The flat coil of a linear motor needs a holder that ties it to the slider. The coil is self-supporting: 26 x 10 mm outside with round edges, 15 mm long, wall 1.4 mm, 6.9 g. Datum: the coil's axis at its rear end; the coil runs to y−15, and +z is toward the floor.

The slider's seat faces −z at z−3. A shim on it, 0.2 mm as drawn and chosen from 0.05 to 0.35 mm to set the coil in the middle of its gap, brings the holder's face to z−3.2. The seat has M2 threads at (−24, −19.2) and (−17, −14.8), and 2 mm dowels at (−24, −14.8) and (−17, −19.2). A screw head, 3.8 mm across, hangs below it at (−17, −4). A terminal board takes two M2 screws at (−23.5, −9) and (−17.5, −9), from the −z side; four leads, from the coil and a thermistor on it, pass to the board.

Magnets reach x−10 and steel plates lie at z±6. The coil encircles a steel pole and gets up to 120 °C. In a crash it sees 4,600 m/s². Yearly need: 300.

Any closed metal loop round the pole would act as a shorted turn, so this holder grips the coil by one edge only. Aluminium carries heat away and is light. It is milled, and anodised to insulate it from the winding.

The saddle is 11 mm high, 0.5 mm clear of the steel plates, and ends at x −10.6, clear of the magnets. Its hollow, 10.2 mm across, leaves 0.1 mm for glue round the coil's edge, and a 1 mm shoulder sets the coil's end. In a crash the coil pulls with 4,600 x 0.0069 = 32 N. With the lever to its middle, that puts about 1 MPa on the bond.

A 2.3 mm arm goes to the slider. Close dowel holes of 2.03 mm place it, and 2.2 mm holes let the screws follow. The notch between saddle and finger clears the hanging screw head and lets the leads through. They are potted in a groove 2.5 mm wide across the saddle's end.

The model, in build123d:

```python
"""Bobbin."""

from build123d import *

THICK = 20
LEAD_IN = 0.3
ROD_X, AXIS_Z = 18, THICK / 2
STROKE, OVERTRAVEL = 25, 1  # the overtravel lies between each end of the stroke and its bumper
TO_FRONT_END = 10  # what is left of the stroke toward the front, as drawn
TO_REAR_END = STROKE - TO_FRONT_END
TO_FRONT_STOP = TO_FRONT_END + OVERTRAVEL
FLOOR_Z = 17
M2_CLEAR = 2.2
GUIDE_H = 8
BUMPER_L = 5
CRUSH_ROOM = 2.5
RECESS_DEPTH = 2
SPIGOT_L = 4
CARRIAGE_Y = RECESS_DEPTH + SPIGOT_L + BUMPER_L + TO_FRONT_STOP
CARRIAGE_MID_Y = CARRIAGE_Y + (TO_REAR_END - TO_FRONT_END) / 2  # at mid stroke
BLOCK_Z = FLOOR_Z - GUIDE_H - AXIS_Z
BOSS_X = 4
DECK_Z = BLOCK_Z - 2
SEAT_R = 1.6
ARM_HOLE_X, ARM_HOLE_Y = (7, 14), (2.8, 7.2)
ARM_SCREWS, ARM_PINS = list(zip(ARM_HOLE_X, ARM_HOLE_Y)), list(zip(ARM_HOLE_X, ARM_HOLE_Y[::-1]))
DOWEL_PLAY = 0.03
ARM_FROM = (BOSS_X + 0.5, 0.5)
SHIM_T = 0.2
MOTOR_X = 49
MOTOR_Y = 9.5
POLE_W = 22
POLE_T = 6.5
POLE_FLAT = POLE_W - POLE_T
POLE_CLEAR = 0.35
SIDE_CLEAR = 0.6
COIL_L = 15
COIL_WALL = 1.4
WINDOW_H, COIL_FLAT = POLE_T + 2 * POLE_CLEAR, POLE_FLAT + 2 * (SIDE_CLEAR - POLE_CLEAR)
COIL_H = WINDOW_H + 2 * COIL_WALL
SHOULDER_T = 1
END_T = 5
MOTOR_L = COIL_L + STROKE + 2 * (OVERTRAVEL + CRUSH_ROOM + SHOULDER_T + END_T)
MOTOR_MID_Y = MOTOR_Y + MOTOR_L / 2
COIL_END_Y = MOTOR_MID_Y + COIL_L / 2 - CARRIAGE_MID_Y  # on the carriage
SADDLE_X, SADDLE_H, SADDLE_BOND = (-14.2, -10.6), 11, 0.1
ARM_SEAT_Z = DECK_Z - SHIM_T
ARM_T = ARM_SEAT_Z + SADDLE_H / 2
ARM_END_Y, ARM_FINGER_X = -6.5, -22.4  # the notch between finger and saddle clears the hanging screw head and takes the leads
LEAD_GROOVE_Z, LEAD_GROOVE_DEPTH = (-4.7, -2.2), 2.5
COIL_BOARD_AT = (-30.5, 7)
COIL_BOARD_HOLES = [(7, 16), (13, 16)]
Y = Vector(0, 1, 0)
Z = Vector(0, 0, 1)
ON_FOOT = (Align.CENTER, Align.CENTER, Align.MIN)


def facing(points, way):
    return Locations(*[Plane(p, z_dir=way).location for p in points])


def at_height(spots, z):
    return [(x, y, z) for x, y in spots]


def drill(points, way, d, depth):
    with facing(points, way):
        Cylinder(d / 2, depth, align=ON_FOOT, mode=Mode.SUBTRACT)


def sink(points, way, d):
    """A 90 degree countersink or lead-in, d across at the face."""
    with facing(points, way):
        Cone(d / 2, 0.5, d / 2 - 0.5, align=ON_FOOT, mode=Mode.SUBTRACT)


def slab(x, y, z, mode=Mode.ADD):
    """A block between two limits on each axis."""
    with Locations((min(x), min(y), min(z))):
        Box(abs(x[1] - x[0]), abs(y[1] - y[0]), abs(z[1] - z[0]), align=(Align.MIN,) * 3, mode=mode)


def outline(corners, plane=Plane.XY):
    """A sketch through corners (x, y) or (x, y, radius)."""
    with BuildSketch(plane) as s:
        with BuildLine():
            Polyline(*[c[:2] for c in corners], close=True)
        make_face()
        for x, y, r in (c for c in corners if len(c) > 2):
            fillet(s.vertices().sort_by_distance((x, y, 0))[0], r)
    return s.sketch


def prism(corners, z0, z1, mode=Mode.ADD):
    extrude(outline(corners, Plane.XY.offset(z0)), z1 - z0, dir=Z, mode=mode)


def rectangle(x, y, r=None):
    return [(a, b, r) if r else (a, b) for a, b in ((x[0], y[0]), (x[1], y[0]), (x[1], y[1]), (x[0], y[1]))]


def on_bobbin(spots):
    """Places on the carriage, in the bobbin's coordinates."""
    return [(ROD_X + x - MOTOR_X, y - COIL_END_Y) for x, y in spots]


SADDLE = rectangle(SADDLE_X, (-COIL_L, SHOULDER_T))
(ARM_X, ARM_Y), = on_bobbin([ARM_FROM])
BOBBIN_OUTLINE = [(ARM_X, ARM_Y), (SADDLE_X[0], ARM_Y), (SADDLE_X[0], -COIL_L, SEAT_R), *SADDLE[1:], (SADDLE_X[0], ARM_END_Y, SEAT_R),
                  (ARM_FINGER_X, ARM_END_Y, SEAT_R), (ARM_FINGER_X, SHOULDER_T), (ARM_X, SHOULDER_T)]
ARM_THREADS = [(COIL_BOARD_AT[0] + x, COIL_BOARD_AT[1] - y) for x, y in COIL_BOARD_HOLES]

edge = -COIL_FLAT / 2
with BuildPart() as p:
    prism(BOBBIN_OUTLINE, -SADDLE_H / 2, ARM_SEAT_Z)
    prism(SADDLE, ARM_SEAT_Z, SADDLE_H / 2)
    # the saddle's hollow, and the shoulder that the coil's end stops on
    drill([(edge, 0, 0)], -Y, COIL_H + 2 * SADDLE_BOND, -ARM_Y)
    drill([(edge, 0, 0)], Y, WINDOW_H, SHOULDER_T)
    # thermistor and leads are potted in this groove
    slab(SADDLE_X, (SHOULDER_T - LEAD_GROOVE_DEPTH, SHOULDER_T), LEAD_GROOVE_Z, Mode.SUBTRACT)
    drill(at_height(on_bobbin(ARM_SCREWS), ARM_SEAT_Z), -Z, M2_CLEAR, ARM_T)
    drill(at_height(on_bobbin(ARM_PINS), ARM_SEAT_Z), -Z, 2 + DOWEL_PLAY, ARM_T)
    sink(at_height(on_bobbin(ARM_PINS), ARM_SEAT_Z), -Z, 2 + 2 * LEAD_IN)
    drill(at_height(ARM_THREADS, ARM_SEAT_Z), -Z, 2, ARM_T)

result = p.part
```
